- Lower half of a vibrating toy beetle's drive unit; carries the works. The upper half closes it at z=0; two stops on it, 2 square at x=7 and 14.6, reach down to z=-2.4 over the switch.
- Datum: cell centre, x forward, z up, mm. Table at z=-9.5.
- Cell 11.6×5.4, axis along y, enters from below.
- Two contacts: 0.15 strip, 5 wide, 5.5 across the barbs that bite at z=0.1, backs y=±3.8, feet z=-2.1, ears resting at z=1.5.
- Motor 6×10 on z=0, x=15.75–25.75; its weight sweeps R1.9 to x=29.25.
- Switch 7×3×3.5 at x=10.8, standing on z=-6; knob 1.5 square, reaches z=-8, slides 2.
- Leg rails y=±6.3, 2 wide, tops z=0; five webs each, 1.1 thick, 1.9 long, from x=1.75 at 4.5 pitch.
- Cell door: below z=-2.2, behind x=5.95; its hooks (|y|=1.2–3.5) lap the floor by 1.1. M1.6 screw at x=-8.6, nut 3.2×1.
- Three 0.55 wires.
- 50 N on the toy's back or door.
- 200,000 yearly; tools without moving cores.

Nearly everything drops in from above, so the chassis is an open ABS tray, injection moulded, with 1.1 mm walls and ribs that taper upward for release.

The leg rails need a closed grip, which a straight-opening tool can't form. Five lugs a side therefore have eyes open at the top, 2 wide and 1.0 deep. The upper half closes them and squeezes the 1.1 mm webs.

The belly lies at z=-7.1 and the knob reaches -8. Two skids run down to -8.3 beside it, so a pressed toy lands on them.

Two ribs cradle the motor on a radius of 3.05, which leaves 0.05 for adhesive. Two posts beside the cell hold the contacts in slots 5.2 × 0.2, open toward the cell for their springs. Slotted ribs at both ends of the switch guide the wires, and the front one also stops the motor.

The nut sits in a hexagon pocket on 1.1 mm of plastic, so a pull on the door draws it down onto solid material.

The model, in CadQuery:

```python
"""Chassis."""

import math
import cadquery as cq

MOTOR_D = 6
MOTOR_L = 10
WEIGHT_L = 3
WEIGHT_GAP = 0.5
SWITCH_L = 7
SWITCH_W = 3
SWITCH_H = 3.5
KNOB = 1.5
THROW = 2
SCREW_HEAD_D = 3.2
NUT_AF = 3.2
WALL = 1.1
DRAFT = 1
RIB_DRAFT = 0.6
SHUT_DRAFT = 3
FIT, BOND, SLIP = 0.15, 0.05, 0.1  # room beside a bought part, a bond line, and room at a face that locates
LEAD_IN = 0.3
COVE_R = 0.25
HALF, DEPTH, TAIL_X, CORNER_R, BILGE_R = 4.9, 7.1, -11.3, 3, 0.5
FLOOR_Z = WALL - DEPTH
WELL_R = 5.95
POST_Y = 2.9
POST_L, POST_TOP, BAR_X = 7.4, 1.5, 5.6  # the posts hold the contacts and locate the upper housing
SWITCH_X = WELL_R + FIT + WALL + SLIP + SWITCH_L / 2
MOTOR_BACK = SWITCH_X + SWITCH_L / 2 + SLIP + WALL + FIT + SLIP
MOTOR_FRONT = MOTOR_BACK + MOTOR_L
CRADLE_R = MOTOR_D / 2 + BOND  # the can is bedded in adhesive, so that it can neither rattle nor turn
CRADLE_X = (MOTOR_BACK + MOTOR_L / 4, MOTOR_FRONT - MOTOR_L / 4)
CHAMBER_R, END_ROOM = 2.5, 0.8  # round the weight
NOSE_X = MOTOR_FRONT + WEIGHT_GAP + WEIGHT_L + END_ROOM + WALL
NOSE_HALF, NOSE_DEPTH, NOSE_R, BOW_X = 3.8, 4.1, 1.6, 16
SKID_H, SKID_L = 1.2, 7  # they stand 0.3 beyond the knob, so that a hand's weight passes it by
POCKET_H = 2
STOP_W = 2
COMB_X = (SWITCH_X - (SWITCH_L - WALL) / 2, MOTOR_BACK - FIT - WALL / 2)
COMB_Y, COMB_SLOT_W, COMB_SLOT_H = (3, 2.4), 0.6, 1  # slots that guide the wires, behind and ahead of the switch's pins
DOOR_Z = -2.2  # its rim; with the door off, the cell stands 3.6 out of the chassis and is pinched by its faces
JOINT_R = 1.8
SCREW_X = -8.6
STERN_RISE = 1.4
SCREW_WAY_D = 1.9
NUT_Z = -1.1
STERN_X = SCREW_X + SCREW_HEAD_D / 2 + 0.2
LEGS_A_SIDE, LEG_PITCH, FIRST_LEG_X, LEG_Y = 6, 4.5, -0.5, 6.3
RAIL_W = 2
STIRRUP_L, STIRRUP_OUT, EYE_H, EYE_FLARE = 1.7, 8.5, 1, 0.2  # the eye squeezes the web by a tenth
LEG_X = [FIRST_LEG_X + k * LEG_PITCH for k in range(LEGS_A_SIDE)]
STIRRUP_X = [x + LEG_PITCH / 2 for x in LEG_X[:-1]]
CONTACT_Y = HALF - WALL
SLOT_W, SLOT_T, SLOT_LIP = 5.2, 0.2, 0.6
UPRIGHT = (True, True, False)


def hull_plan(inset=0):
    """Outline of the drive unit at its split."""
    corners = [(TAIL_X, HALF), (MOTOR_FRONT, HALF), (NOSE_X, NOSE_HALF)]
    points = [(x, -y) for x, y in corners] + corners[::-1]
    plan = cq.Wire.makePolygon([cq.Vector(x, y, 0) for x, y in points], close=True)
    plan = plan.fillet2D(CORNER_R, [v for v in plan.Vertices() if v.X < TAIL_X + 0.01])
    plan = plan.fillet2D(NOSE_R, [v for v in plan.Vertices() if v.X > NOSE_X - 0.01])
    if inset:
        plan = plan.offset2D(-inset, "intersection")[0]
    return cq.Workplane("XY").add(plan).toPending()


def keel(rise=0):
    """Side view of the underside, from the raised stern to the bow; rise lifts it parallel to itself."""
    shift = rise * math.tan(math.radians(45 / 2))
    low = rise - DEPTH
    return [(TAIL_X, low + STERN_RISE), (STERN_X + shift, low + STERN_RISE), (STERN_X + STERN_RISE + shift, low), (BOW_X, low), (NOSE_X, rise - NOSE_DEPTH)]


def above_keel(rise=0):
    """All that lies above the keel line."""
    profile = keel(rise) + [(NOSE_X, WALL), (TAIL_X, WALL)]
    return cq.Workplane("XZ").polyline(profile).close().extrude(2 * HALF, both=True)


def round_foot(body, radius, margin):
    """Fillet the outline of the underside, but not the creases that cross it."""
    return (
        body.faces()
        .filter(lambda f: f.normalAt().z < -0.5)
        .edges()
        .filter(lambda e: abs(e.Center().y) > 0.01 or not TAIL_X + margin < e.Center().x < NOSE_X - margin)
        .fillet(radius)
    )


def hull():
    """The outer body that chassis and cell door share."""
    body = hull_plan().extrude(-DEPTH - WALL, taper=DRAFT).intersect(above_keel())
    return round_foot(body, BILGE_R, WALL)


def hull_room():
    """The room inside the hull, with a round foot on its walls."""
    room = hull_plan(WALL).extrude(-DEPTH, taper=DRAFT).intersect(above_keel(WALL))
    return round_foot(room, COVE_R, 2 * WALL)


def door_room():
    """All that lies under the stern and behind the joint of the door."""
    lean = (DEPTH + DOOR_Z) * math.tan(math.radians(RIB_DRAFT))
    return (
        cq.Workplane("XZ")
        .polyline([(TAIL_X, DOOR_Z), (TAIL_X, -DEPTH), (WELL_R + lean, -DEPTH), (WELL_R, DOOR_Z)])
        .close()
        .extrude(HALF, both=True)
        .edges("|Y")
        .edges(">Z")
        .edges(">X")
        .fillet(JOINT_R)
    )


def flared(x, y, z, length, width, height):
    """A block whose sizes hold at z; it widens by the draft of the ribs over its height, up or down."""
    growth = 2 * abs(height) * math.tan(math.radians(RIB_DRAFT))
    return (
        cq.Workplane("XY", origin=(x, y, z + height))
        .rect(length + growth, width + growth)
        .extrude(-height, taper=RIB_DRAFT)
    )


def rib(x, y, length, width, top):
    """A rib that stands on the floor of the chassis; its sizes hold at its top."""
    return flared(x, y, top, length, width, FLOOR_Z - top)


def skids():
    """The side walls run on down beside the knob; a fingertip passes between them."""
    sole, heel = -DEPTH - SKID_H, WELL_R + LEAD_IN
    return (
        cq.Workplane("XZ")
        .polyline([(heel, FLOOR_Z), (heel, -DEPTH), (SWITCH_X - SKID_L / 2, sole), (SWITCH_X + SKID_L / 2, sole), (BOW_X, -DEPTH), (BOW_X, FLOOR_Z)])
        .close()
        .extrude(HALF, both=True)
        .edges("|Y and <Z")
        .fillet(SKID_H)
        .intersect(hull_plan().extrude(sole - WALL, taper=DRAFT))
        .cut(cq.Workplane("XY", origin=(0, 0, sole)).box(2 * BOW_X, 2 * (HALF - WALL), DEPTH + SKID_H, centered=UPRIGHT))
    )


def stirrup_blocks():
    """Five lugs on each side of the chassis, before their eyes are cut."""
    root = HALF - WALL / 2
    return (
        cq.Workplane("XY")
        .pushPoints([(x, side * (root + STIRRUP_OUT) / 2) for x in STIRRUP_X for side in (1, -1)])
        .rect(STIRRUP_L, STIRRUP_OUT - root)
        .extrude(DOOR_Z, taper=SHUT_DRAFT)
    )


def make_chassis():
    """Lower housing: stern with the door's nut, cell well, switch pocket, motor cradle, the chamber of the weight and the stirrups of the legs."""
    inside = HALF - WALL / 2

    # Hollow, but for the slab that forms the stern and the bars beside the well.
    slab = cq.Workplane("XY", origin=(TAIL_X, 0, DOOR_Z)).box(BAR_X - TAIL_X, 2 * HALF, DEPTH, centered=(False, True, False))
    chassis = hull().cut(hull_room().cut(slab)).cut(door_room()).union(skids())

    # Stirrups between the legs; the flange of the upper housing closes each into an eye round the rail.
    eye = (
        cq.Workplane("YZ", origin=(0, LEG_Y, 0))
        .polyline([(-RAIL_W / 2, -EYE_H), (RAIL_W / 2, -EYE_H), (RAIL_W / 2 + EYE_FLARE, 0), (-RAIL_W / 2 - EYE_FLARE, 0)])
        .close()
        .extrude(LEG_X[-1])
        .edges("|X and <Z")
        .fillet(COVE_R)
    )
    chassis = chassis.union(stirrup_blocks().cut(eye).cut(eye.mirror("XZ")))

    # Two posts, and the well between them with a lead-in at its mouth.
    posts = (
        cq.Workplane("XY")
        .rect(POST_L, 2 * HALF)
        .extrude(POST_TOP, taper=RIB_DRAFT)
        .faces(">Z")
        .edges()
        .chamfer(LEAD_IN)
    )
    mouth = (
        cq.Workplane("XY", origin=(0, 0, DOOR_Z))
        .rect(2 * (WELL_R + LEAD_IN), 2 * (POST_Y + LEAD_IN))
        .extrude(2 * LEAD_IN, taper=45)
    )
    chassis = (
        chassis.union(posts)
        .cut(flared(0, 0, DOOR_Z, 2 * WELL_R, 2 * POST_Y, POST_TOP - DOOR_Z))
        .cut(mouth)
    )

    # Slots of the cell contacts, open toward the cell for the leaf.
    for side in (1, -1):
        chassis = chassis.cut(
            flared(0, side * (CONTACT_Y - SLOT_T / 2), DOOR_Z, SLOT_W, SLOT_T, POST_TOP - DOOR_Z)
        ).cut(
            flared(0, side * (CONTACT_Y - WALL / 2), DOOR_Z, SLOT_W - 2 * SLOT_LIP, WALL, POST_TOP - DOOR_Z)
        )

    # Switch pocket: two cheeks, a back stop and two combs with slots for the wires. The front comb also stops the motor.
    stop_gap = cq.Workplane("XY", origin=(COMB_X[1], 0, FLOOR_Z + SWITCH_H)).box(2 * WALL, STOP_W + 2 * LEAD_IN, DEPTH, centered=UPRIGHT)
    comb_slots = (
        cq.Workplane("XY", origin=(0, 0, -COMB_SLOT_H))
        .pushPoints([(x, side * y) for x, y in zip(COMB_X, COMB_Y) for side in (1, -1)])
        .box(2 * WALL, COMB_SLOT_W, COMB_SLOT_H, centered=UPRIGHT)
    )
    pocket = (
        rib(sum(COMB_X) / 2, 0, COMB_X[1] - COMB_X[0], SWITCH_W + 2 * (SLIP + WALL), FLOOR_Z + POCKET_H)
        .union(rib(COMB_X[0], 0, WALL, 2 * inside, 0))
        .cut(flared(SWITCH_X, 0, FLOOR_Z, 2 * SWITCH_L, SWITCH_W + 2 * SLIP, -FLOOR_Z))
        .union(rib(COMB_X[1], 0, WALL, 2 * inside, 0))
        .cut(stop_gap)
        .cut(comb_slots)
        .edges("|X and >Z")
        .filter(lambda e: abs(e.Center().y) < HALF - WALL)
        .chamfer(LEAD_IN)
    )
    knob_way = cq.Workplane("XY", origin=(SWITCH_X, 0, -DEPTH)).box(KNOB + THROW + 2 * LEAD_IN, KNOB + 2 * LEAD_IN, WALL, centered=UPRIGHT)
    chassis = (
        chassis.union(pocket)
        .union(rib(WELL_R + FIT + WALL / 2, 0, WALL, STOP_W, FLOOR_Z + SWITCH_H))
        .cut(knob_way)
    )

    # Two cradle ribs, and the rib that stops the front of the can.
    for x, radius in ((CRADLE_X[0], CRADLE_R), (CRADLE_X[1], CRADLE_R), (MOTOR_FRONT + FIT + WALL / 2, CHAMBER_R)):
        bore = cq.Workplane("YZ", origin=(x, 0, 0)).circle(radius).extrude(0.6 * WALL, both=True)
        chassis = chassis.union(rib(x, 0, WALL, 2 * inside, 0).cut(bore).intersect(above_keel(WALL / 2)))

    # Pocket of the ISO 4035 nut, snug on its flats, and the way of the door screw with its lead-in.
    nut = (
        cq.Workplane("XY", origin=(SCREW_X, 0, 0))
        .polygon(6, NUT_AF - 2 * NUT_Z * math.tan(math.radians(RIB_DRAFT)), circumscribed=True)
        .extrude(NUT_Z, taper=RIB_DRAFT)
    )
    chassis = (
        chassis.cut(nut)
        .edges(cq.selectors.BoxSelector((SCREW_X - 2, -2.2, -0.1), (SCREW_X + 2, 2.2, 0.1), boundingbox=True))
        .chamfer(LEAD_IN)
    )
    under_stern = cq.Plane(origin=(SCREW_X, 0, DOOR_Z), xDir=(1, 0, 0), normal=(0, 0, -1))
    return (
        chassis.copyWorkplane(cq.Workplane(under_stern))
        .pushPoints([(0, 0)])
        .cskHole(SCREW_WAY_D, SCREW_WAY_D + 2 * LEAD_IN, 90, depth=-DOOR_Z)
    )


result = make_chassis()
```
